This cover closes the left side and the left half of the back of a robot's column, and comes off for greasing. Measure x from the column's centre, y backward from its rail seats and z up from the foot. At the front a groove between x -80.3 and -82.1 is open toward the back from y -29 and is 4 mm deep. At the back a rib ends at y 79.5, with M4 threads at x -36, z 25, 285 and 545. Another cover meets this one at x 0. Above sits a cap whose lower edge runs from z 674 at y 8 through z 626 at y 34 to z 571 at y 50 and beyond. It must stand a hand leaning on it in a workshop; 150 are made a year.

The job is a smooth skin that one person can take off with five screws: first the cap's two, then its own three. I use 1.5 mm 5052 sheet, which bends without cracking and takes paint. The outline, including the sloped top edge, is laser cut flat; then the sheet is rolled once to a 20 mm outside radius at the rear corner, and its edges are brushed.

The front edge slides 3.5 mm into the 4 mm groove, so the visible side needs no screws. The back lies on the rib and is held by three M4 button heads through 4.5 mm holes. The shell stops 0.5 mm short of the centre, the foot and the cap, so that paint and cutting errors don't make the edges touch. It draws off straight backward once the cap is off, as the cap's sides stand in the way of its upper end.

The model, in CadQuery:

```python
"""Left shell."""

import cadquery as cq

COLUMN_H = 674
POST_BACK = -29
RIB_X = 36
RIB_Y = 79.5
SHELL_X, SHELL_T, SHELL_R, SEAM = 82, 1.5, 20, 0.5
SHELL_BACK, SKIRT_Z = RIB_Y + SHELL_T, 571
CAP_SEAM = [(8, COLUMN_H, 25), (34, 626, 150), (50, SKIRT_Z, 0)]  # y, z, radius
SCREW_HOLE = 4.5


def below_cap(gap):
    seam = [(y - gap, z - gap, r) for y, z, r in CAP_SEAM]
    body = (
        cq.Workplane("YZ")
        .polyline([(-100, -10), (-100, COLUMN_H - gap), *(p[:2] for p in seam), (100, SKIRT_Z - gap), (100, -10)])
        .close()
        .extrude(100, both=True)
    )
    for y, z, r in seam:
        if r:
            body = body.edges("|X").edges(cq.selectors.NearestToPointSelector((0, y, z))).fillet(r)
    return body


side = -1

shell = (
    cq.Workplane("XY", origin=(0, 0, SEAM))
    .moveTo(side * SHELL_X, POST_BACK - 3.5)
    .lineTo(side * SHELL_X, SHELL_BACK - SHELL_R)
    .tangentArcPoint((side * (SHELL_X - SHELL_R), SHELL_BACK), relative=False)
    .lineTo(side * SEAM, SHELL_BACK)
    .lineTo(side * SEAM, RIB_Y)
    .lineTo(side * (SHELL_X - SHELL_R), RIB_Y)
    .tangentArcPoint((side * (SHELL_X - SHELL_T), SHELL_BACK - SHELL_R), relative=False)
    .lineTo(side * (SHELL_X - SHELL_T), POST_BACK - 3.5)
    .close()
    .extrude(COLUMN_H - SEAM)
    .intersect(below_cap(SEAM))
)

screw_holes = (
    cq.Workplane("XZ", origin=(0, RIB_Y, 0))
    .pushPoints([(side * RIB_X, z) for z in (25, 285, 545)])
    .circle(SCREW_HOLE / 2)
    .extrude(-SHELL_T)
)

result = shell.cut(screw_holes)
```
